Design the plate that the tractor's driver stands on. It must sink under a person to work two switches, and lift out by hand.

From the nose (x), centre line (y) and ground (z):
- Four springs of 36 N/mm at x 765 and 1,060, y ±365 hold its underside at z 90.
- After 5 mm it lands on bars along y ±315 and ±410, 40 wide, and on two small blocks near the middle.
- The battery wall is at x 722. The side plates, inner faces at y ±422, end at x 726.
- The rear cheeks start at x 1,088, outside y ±420.
- The axle housing's front is at x 1,100. It has three openings up to z 98.5: y ±82.5, and 177.5 to 335.5 on each side.

The driver weighs 100 kg. The step must stay under 120 mm. Yearly need: 150.

A loose plate that drops onto its springs needs no hinge. It is 6 mm S235, laser cut, with the top at z 96. A wet shoe would slip on smooth painted steel, so the top is covered with self-adhesive grit sheet, 1 mm thick, from x 730 to 1,080, which brings the step to 97 mm.

If the middle blocks are ignored, the driver stands on a span of 590 between the inner bars. That gives 981 × 590 / 4 = 145 N m over a plate about 370 long, or 65 MPa. With the driver right over a finger hole, it is 981 × 145 × 445 / 590 = 107 N m over 340, or 53 MPa, and about twice that at the hole's edge. The steel yields at 235.

Three tongues, 10 long, reach through the openings in the axle housing, so the rear edge can't lift. To take the floor out, one raises its front and draws it forward off the housing. The gaps round the plate are 2 to 5 mm, too narrow for a finger, so it has two finger holes of 30 mm at x 785, y ±150. The tractor's base plate has a window under each, which leaves room for the fingers, and the grit sheet is cut out over them. The tongues have 2.5 mm of play at each side, so the floor sinks freely.

The plate is 860 wide, flush with the body. It narrows to 839 between the side plates and to 835 beside the cheeks. It weighs about 150 N and the grit sheet about 4 N, which together compress the springs by 1 mm.

CAD program (build123d, mm):

```python
"""Floor. x and y are the tractor's; z starts at the plate's underside, 90 above the ground."""

import math
from build123d import *

def sin(angle):
    return math.sin(math.radians(angle))


def tan(angle):
    return math.tan(math.radians(angle))


def both(size, middle=0):
    return (middle - size, middle + size)


def whole(half):
    """An outline from its half on the +y side."""
    return [*half, *[(p[0], -p[1], *p[2:]) for p in reversed(half) if p[1]]]


HALF, SIDE_T = 430, 8
INSIDE = HALF - SIDE_T
BAY_REAR = 722
FLOOR_X = (728, 1098)
FLOOR_T = 6
FLOOR_TONGUES, FLOOR_TONGUE_L, FLOOR_PLAY = [(-333, -180), both(80), (180, 333)], 10, 2.5  # they reach under the axle housing
CHEEK_T = 10
FINGER_HOLE_D, FINGER_HOLES = 30, [(785, y) for y in both(150)]  # to raise its front by


def rounded_line(corners, closed=False):
    """Lines through corners (u, v, size): a positive size is a radius, a negative one a chamfer."""
    points = [Vector(*c[0]) if isinstance(c[0], tuple) else Vector(c[0], c[1]) for c in corners]
    sizes = [c[1] if isinstance(c[0], tuple) else c[2] if len(c) > 2 else 0 for c in corners]
    runs = []
    for k, (p, size) in enumerate(zip(points, sizes)):
        a, b = (points[k - 1] - p).normalized(), (points[(k + 1) % len(points)] - p).normalized()
        half = a.get_angle(b) / 2
        if size > 0:
            runs.append((p + a * (size / tan(half)), p + (a + b).normalized() * (size / sin(half) - size), p + b * (size / tan(half))))
        else:
            runs.append((p - a * size, p - b * size) if size else (p,))
    edges = []
    for k, run in enumerate(runs):
        if len(run) > 1:
            edges.append(Edge.make_three_point_arc(*run) if len(run) == 3 else Edge.make_line(*run))
        following = runs[(k + 1) % len(runs)][0]
        if (closed or k < len(runs) - 1) and (following - run[-1]).length > 1e-6:
            edges.append(Edge.make_line(run[-1], following))
    return Wire(edges)


def outline(corners, mode=Mode.ADD):
    """A polygon with rounded or chamfered corners."""
    face = Face(rounded_line(corners, closed=True))
    BaseSketchObject(face if face.normal_at().Z > 0 else -face, mode=mode)


def panel(u0, u1, v0, v1, radius=0, mode=Mode.ADD):
    outline([(u0, v0, radius), (u1, v0, radius), (u1, v1, radius), (u0, v1, radius)], mode)


(front, rear), nose, cheek = FLOOR_X, BAY_REAR + FLOOR_PLAY, HALF - CHEEK_T - FLOOR_PLAY
with BuildPart() as floor:
    with BuildSketch():
        outline(whole([(nose, INSIDE - FLOOR_PLAY), (front, INSIDE - FLOOR_PLAY), (front, HALF, 3), (rear - 12, HALF, 3), (rear - 12, cheek, 3), (rear, cheek, 3)]))
        for left, right in FLOOR_TONGUES:
            panel(rear - 10, rear + FLOOR_TONGUE_L, left, right, 3)
        with Locations(*FINGER_HOLES):
            Circle(FINGER_HOLE_D / 2, mode=Mode.SUBTRACT)
    extrude(amount=FLOOR_T)  # grit sheet, 1 thick, is stuck on top from x 730 to 1080

result = floor.part
```
